A floor-mounted robot arm needs a base that anchors it and carries its turning gearbox; 300 are needed a year, for dusty, oily factories. Measured from the floor and the turning axis, x forward, it meets four M16 anchors on a 320 mm square; the gearbox's face at z 174, with a 100 mm pilot (its grease drains inside that), nine M12 threads on 135 mm (one at −12°) and an 8 mm pin at radius 72, −32°; the gearbox's 250 mm case, which turns above z 200; a 60 mm cable sleeve on the axis, its flange at z 145 with four M5 on 76 mm (one at −27°); a 176 × 156 mm connector lid at x −223, centred at z 92, with six M5 at y ±80 and 0, 70 mm above and below its middle; two 32 mm stop buffers at x −176, y ±18, z 203; and the turret, which turns above z 222, with a 5 mm gauge-pin hole at x −158 and a 25 mm stop pin at radius 176, in front at zero, that reaches down to z 198. The arm tilts it with 3350 N m, twists it with 2450 N m, and can strike a buffer with 25 kN.

The base has to be stiff, and it combines a drum, a deck and a cable box. Grey iron cast in sand gives all three in one piece, from a pattern that 300 a year can pay for.

The drum wall is about 14 mm. The deck is 29 mm thick under the gearbox, on a raised boss 176 mm across, so only the boss is milled. The drum is open below, because the M12 screws come up from there. Its neck leaves about 4 mm a side round the turning case.

The foot is 384 mm square over four corner pads, 24 mm thick. Tilt along a diagonal pulls one anchor with 3350 / 0.453 = 7.4 kN. Reamed holes beside the anchors take floor dowels, and M12 threads level the foot or lift it off those dowels.

The box is cast on at the rear, and a block on top of it backs both buffers.

CAD program (FreeCAD, mm):

```python
"""Base."""

import math
import FreeCAD as App
import Part
from FreeCAD import Vector

COARSE = {3: 0.5, 4: 0.7, 5: 0.8, 6: 1, 8: 1.25, 10: 1.5, 12: 1.75, 16: 2}
CLEAR = {3: 3.4, 4: 4.5, 5: 5.5, 6: 6.6, 8: 9, 10: 11, 12: 13.5}
DRILL_POINT = 140
DRAFT = 2
LEAD = 0.5  # lead-in chamfer of seats and spigots
WAYS = {"+X": (1, 0, 0), "-X": (-1, 0, 0), "+Y": (0, 1, 0), "-Y": (0, -1, 0), "+Z": (0, 0, 1), "-Z": (0, 0, -1)}
XY = App.Placement()
XZ = App.Placement(Vector(), App.Rotation(Vector(1, 0, 0), 90))


def placed(at, x_dir, z_dir):
    """The placement of a plane through a point, from its x direction and its normal."""
    x, z = Vector(*x_dir), Vector(*z_dir)
    return App.Placement(Vector(*at), App.Rotation(x, z.cross(x), z, "ZXY"))


def facing(way, x=0, y=0, z=0):
    """A plane through (x, y, z) that looks along way; its own x is X, or Y where it looks along X."""
    return placed((x, y, z), (0, 1, 0) if way[1] == "X" else (1, 0, 0), WAYS[way])


def normal(plane):
    return plane.Rotation.multVec(Vector(0, 0, 1))


def polar(radius, angle):
    return radius * math.cos(math.radians(angle)), radius * math.sin(math.radians(angle))


def turned(point, angle):
    p = App.Rotation(Vector(0, 0, 1), angle).multVec(Vector(point[0], point[1], 0))
    return p.x, p.y


def ring(circle, count, start=0):
    return [polar(circle / 2, start + 360 * k / count) for k in range(count)]


def four(u, v):
    return [(u, v), (-u, v), (-u, -v), (u, -v)]


def oblong(u, v, radius, at=(0, 0)):
    """The corner circles of a rectangle of half sizes u and v."""
    return [(at[0] + a, at[1] + b, radius) for a, b in four(u - radius, v - radius)]


def rounded(corners):
    """The corner circles of a polygon of (u, v) or (u, v, radius); a hollow corner gets a negative radius."""
    if sum(a[0] * b[1] - a[1] * b[0] for a, b in zip(corners, corners[1:] + corners[:1])) < 0:
        corners = corners[::-1]
    circles = []
    for before, here, after in zip(corners[-1:] + corners, corners, corners[1:] + corners[:1]):
        corner = Vector(here[0], here[1], 0)
        a = (Vector(before[0], before[1], 0) - corner).normalize()
        b = (Vector(after[0], after[1], 0) - corner).normalize()
        radius, sine = here[2] if len(here) > 2 else 0, b.cross(a).z
        centre = corner + (a + b) * (radius / abs(sine) if radius else 0)
        circles.append((centre.x, centre.y, math.copysign(radius, sine)))
    return circles


def inset(circles, by):
    return [(u, v, r - by) for u, v, r in circles]


def tangents(circles):
    """A string laid anticlockwise round the circles: where it meets, passes and leaves each one, and the radius."""
    pairs = zip(circles, circles[1:] + circles[:1])
    normals = [math.atan2(b[1] - a[1], b[0] - a[0]) - math.acos((a[2] - b[2]) / math.dist(a[:2], b[:2])) for a, b in pairs]
    arcs = []
    for (u, v, r), start, end in zip(circles, normals[-1:] + normals, normals):
        sweep = (end - start) % math.tau if r > 0 else -((start - end) % math.tau)
        arcs.append((*((u + r * math.cos(t), v + r * math.sin(t)) for t in (start, start + sweep / 2, end)), r))
    return arcs


def outline(circles, plane=XY, z=0):
    """The wire of a string round the circles, at height z over the plane."""
    arcs, edges = [], []
    for *points, radius in tangents(circles):
        arcs.append(([plane.multVec(Vector(u, v, z)) for u, v in points], radius))
    for (points, radius), (following, _) in zip(arcs, arcs[1:] + arcs[:1]):
        if radius:
            edges.append(Part.Arc(*points).toShape())
        edges.append(Part.LineSegment(points[2], following[0]).toShape())
    return Part.Wire(edges)


def turn(plane, corners):
    """Revolves a profile of (radius, height) or (radius, height, fillet) about the plane's normal."""
    return Part.Face(outline(rounded(corners), plane * XZ)).revolve(plane.Base, normal(plane), 360)


def post(plane, d, low, high):
    return Part.makeCylinder(d / 2, high - low, plane.multVec(Vector(0, 0, low)), normal(plane))


def prism(plane, circles, low, high):
    return Part.Face(outline(circles, plane, low)).extrude(normal(plane) * (high - low))


def seat(plane, d, depth):
    """The cutter of a seat with its lead-in."""
    return turn(plane, [(0, 0), (d / 2 + LEAD, 0), (d / 2, -LEAD), (d / 2, -depth), (0, -depth)])


def drafted(plane, circles, height, edge=0, draft=DRAFT):
    """A cast block that narrows from the plane by the draft, its top edge rounded."""
    lean = math.tan(math.radians(draft))
    levels = [(0, 0), (height - edge, (height - edge) * lean)]
    if edge:
        levels += [(height - edge + edge * math.sin(t), height * lean + edge * (1 - math.cos(t))) for t in (math.pi / 4, math.pi / 2)]
    return Part.makeLoft([outline(inset(circles, by), plane, z) for z, by in levels], True, True)


def drill_size(d, kind, fine=0):
    if kind in ("ream", "fit"):
        return d - (0.2 if d <= 13 else 0.5)
    return d if kind in ("clear", "blind") else round(d - (fine or COARSE[d]) + 0.01, 1)


def drill(face, spots, d, depth, kind="clear", sunk=(0, 0), fine=0, above=0):
    """The cutters of like holes in one face; above clears what stands over the face.

    kind: "clear" (through), "blind", "tap" (blind), "nut" (tapped through), "ream" (blind) or "fit" (reamed through).
    sunk: counterbore: diameter, depth.
    """
    r, (wide, deep), core = d / 2, sunk, drill_size(d, kind, fine) / 2
    # Depth of the drill's full diameter.
    drilled = depth + (3 * (fine or COARSE[d]) if kind == "tap" else 2 if kind == "ream" else 0)
    corners = [(0, above), (wide / 2, above), (wide / 2, -deep), (r, -deep)] if wide else [(0, above), (r, above)]
    corners.append((r, -depth))
    if drilled > depth:
        corners += [(core, -depth), (core, -drilled)]
    through = kind in ("clear", "nut", "fit")
    corners.append((0, -drilled - (0 if through else core / math.tan(math.radians(DRILL_POINT / 2)))))
    return [turn(face * App.Placement(Vector(u, v, 0), App.Rotation()), corners) for u, v in spots]


def mirrored(spot):
    """The same spot, on a face that looks the other way."""
    return spot[0], -spot[1]


DOWEL = (8, 20)  # ISO 2338 dowel
ZERO_PIN = 5  # axes 1 to 3 stand at zero when a gauge pin passes through the holes of both links
REDUCER_TAPS = (135, 9, 12)  # circle, count, first angle
REDUCER_PIN = polar(72, 32)  # spot of the output's dowel
BUFFER_D, BUFFER_THREAD = 32, 8
FOOT, FOOT_PAD, FOOT_EDGE = 192, 106, 169  # half sizes over and between the pads
FOOT_H, DRUM_ROOT = 24, 18  # thickness of the foot, and where the drum starts in it
PAD_CORNERS = [(FOOT_EDGE, FOOT_PAD, 8), (FOOT, FOOT_PAD + 4, 12), (FOOT, FOOT, 26), (FOOT_PAD + 4, FOOT, 12), (FOOT_PAD, FOOT_EDGE, 8)]  # x, y, radius
FOOT_CORNERS = [(*turned((x, y), 90 * k), r) for k in range(4) for x, y, r in PAD_CORNERS]
ANCHOR, PAD_SPOT = 160, (172, 134)
DRUM_D, DRUM_TOP_D, DRUM_H = 332, 320, 185
NECK_D, BASE_H = 286, 220
BASE_WALL = 13
DECK_LOW, DECK_TOP = 145, 174  # machined faces of the deck inside the drum
DECK_BOSS_D, DECK_PILOT_D, DECK_PILOT_H = 176, 100, 4
BOX_X, BOX_Y = -223, 95
BOX_ROOT_Y, BOX_H, BOX_EDGE, BOX_DRAFT = BOX_Y + 2, DRUM_H - 1, 4, 1  # its half width at the floor, its height, and the radius of its top edge
BOX_BLOCK_Y, BOX_BLOCK_Z, BOX_BLOCK_EDGE = 39, DRUM_H - 4, 2  # half width and root of the block on it, and the radius of its top edge
BOX_MOUTH = (72, 62, 92)  # half width, half height, middle
STOP_Z, STOP_Y, STOP_BLOCK_X = 203, 20, (-210, -140)  # axis 1 stop: its height; half width and ends of its block
STOP_R = 176
ZERO_1_AT = (-158, 0)
DRAIN_ANGLE, DRAIN_Z, DRAIN_R, DRAIN_END, DRAIN_BOSS_D = -72, 161, 165, 44, 28
SLEEVE_D = 60
EARTH_PAD = (-176, 72)
BOX_FACE = facing("-X", BOX_X, 0, BOX_MOUTH[2])
DRAIN_FACE = placed((*polar(DRAIN_R, DRAIN_ANGLE), DRAIN_Z), (0, 0, 1), (*polar(1, DRAIN_ANGLE), 0))
SPARE_FACE = facing("-Y", -172, -BOX_Y, 112)
EARTH_FACE = facing("-Y", EARTH_PAD[0], -BOX_Y - 4, EARTH_PAD[1])
MARK_FACE = facing("+X", DRUM_TOP_D / 2 + 4, 0, DRUM_H - 7)  # the slotted lug in front, over which the turret's stop pin stands when axis 1 is at zero
PAD_FACE = facing("+Z", z=FOOT_H)
DECK_FACE = facing("-Z", z=DECK_LOW)
LID_SPOTS = four(80, 70) + [(0, 70), (0, -70)]
ANCHOR_HOLES = drill(PAD_FACE, four(ANCHOR, ANCHOR), 18, FOOT_H, sunk=(34, 2))
FLOOR_DOWELS = drill(PAD_FACE, four(*PAD_SPOT), 12, FOOT_H, "fit")
JACKING_TAPS = drill(PAD_FACE, four(*PAD_SPOT[::-1]), 12, FOOT_H, "nut")  # they level the foot, and lift it off its dowels
DECK_HOLES = drill(DECK_FACE, ring(*REDUCER_TAPS), CLEAR[12], DECK_TOP - DECK_LOW)
DECK_DOWEL = drill(facing("+Z", z=DECK_TOP), [mirrored(REDUCER_PIN)], DOWEL[0], DOWEL[1] / 2 + 1, "ream")  # it takes half of a dowel
BASE_ZERO = drill(facing("+Z", z=BASE_H), [ZERO_1_AT], ZERO_PIN, 12, "blind")
SLEEVE_TAPS = drill(DECK_FACE, ring(76, 4, 27), 5, 10, "tap")
PE_ANGLE = 192
PE_TAP = drill(DECK_FACE, [polar(76, PE_ANGLE)], 5, 11, "tap")  # of the protective earth
LID_TAPS = drill(BOX_FACE, LID_SPOTS, 5, 10, "tap")
DRAIN_TAP = drill(DRAIN_FACE, [(0, 0)], 14, 15, "nut", (22, 1), 1.5)
DRAIN_WAY = drill(DRAIN_FACE, [(0, 0)], drill_size(14, "nut", 1.5), DRAIN_R - DRAIN_END - 2, "blind")
DRAIN_MOUTH = drill(facing("+Z", z=DECK_TOP - DECK_PILOT_H), [polar(DRAIN_END + 1, DRAIN_ANGLE)], 8, 7, "blind")
SPARE_TAP = drill(SPARE_FACE, [(0, 0)], 20, BOX_Y - BOX_MOUTH[0], "nut", (27, 4), 1.5, above=3)
EARTH_TAPS = drill(EARTH_FACE, [(-12, 0), (12, 0)], 5, 10, "tap")
BASE_BUFFER_TAPS = []
for way, side in (("-Y", -1), ("+Y", 1)):
    BASE_BUFFER_TAPS += drill(facing(way, -STOP_R, side * STOP_Y, STOP_Z), [(0, 0)], BUFFER_THREAD, 14, "tap", (BUFFER_D + 1, 2), above=2)


def base_body():
    foot = drafted(XY, rounded(FOOT_CORNERS), FOOT_H, 2)
    # the seam of the drum lies inside the connector box
    back = App.Placement(Vector(), App.Rotation(Vector(0, 0, 1), 180))
    drum = turn(back, [(0, DRUM_ROOT), (DRUM_D / 2, DRUM_ROOT), (DRUM_TOP_D / 2, DRUM_H, 5), (NECK_D / 2 + 1, DRUM_H, 3), (NECK_D / 2, BASE_H), (0, BASE_H)])
    box = drafted(XY, oblong(64, BOX_ROOT_Y, 10, (BOX_X + 50, 0)), BOX_H, BOX_EDGE, BOX_DRAFT)  # connector box
    root = facing("+Z", z=BOX_BLOCK_Z)
    box_block = drafted(root, oblong(20, BOX_BLOCK_Y, 5, (BOX_X + 9, 0)), BASE_H - BOX_BLOCK_Z, BOX_BLOCK_EDGE)  # block on the box
    stop_block = drafted(root, oblong((STOP_BLOCK_X[1] - STOP_BLOCK_X[0]) / 2, STOP_Y + 1, 5, (sum(STOP_BLOCK_X) / 2, 0)), BASE_H - BOX_BLOCK_Z, 1)
    mark = prism(MARK_FACE, oblong(12, 8, 2), -12, 0)
    drain_boss = post(DRAIN_FACE, DRAIN_BOSS_D, -10, 0)
    earth_pad = prism(EARTH_FACE, oblong(21, 13, 3), -8, 0)
    body = foot.multiFuse([drum, box, box_block, stop_block, mark, drain_boss, earth_pad]).removeSplitter()

    slot = prism(MARK_FACE, oblong(2, 10, 0), -2, 1)
    beyond = prism(BOX_FACE, oblong(120, 150, 1), 0, 30)
    recess = turn(XY, [(0, DECK_TOP), (DECK_BOSS_D / 2, DECK_TOP), (DECK_BOSS_D / 2 + 2, DECK_TOP - 3, 2), (NECK_D / 2 - BASE_WALL - 2, DECK_TOP - 3, 5), (NECK_D / 2 - BASE_WALL, BASE_H), (0, BASE_H)])
    return body.cut(slot).cut(beyond).cut(recess)


def base_room():
    """The hollow under the deck, and the way out through the box"""
    wide, high, _ = BOX_MOUTH
    room = turn(XY, [(0, 0), (DRUM_D / 2 - BASE_WALL, 0), (DRUM_TOP_D / 2 - BASE_WALL, DECK_LOW + 4, 10), (DECK_BOSS_D / 2 + 3, DECK_LOW + 4, 3), (DECK_BOSS_D / 2, DECK_LOW), (0, DECK_LOW)])
    mouth = prism(BOX_FACE, oblong(wide, high, 12), -66, 0)
    passage = prism(BOX_FACE, oblong(wide - 6, high - 10, 12, (0, 6)), -115, -50)
    return room.multiFuse([mouth, passage]).removeSplitter()


base = base_body().cut(base_room())
base = base.cut(seat(facing("+Z", z=DECK_TOP), DECK_PILOT_D, DECK_PILOT_H))
base = base.cut(seat(DECK_FACE, SLEEVE_D, DECK_TOP - DECK_LOW))
for holes in (DECK_HOLES, SLEEVE_TAPS, PE_TAP, LID_TAPS, ANCHOR_HOLES, FLOOR_DOWELS, JACKING_TAPS, DRAIN_TAP, DRAIN_WAY, DRAIN_MOUTH, EARTH_TAPS, DECK_DOWEL, BASE_ZERO, SPARE_TAP, BASE_BUFFER_TAPS):
    base = base.cut(holes)

result = base.removeSplitter()
Part.show(result)
```
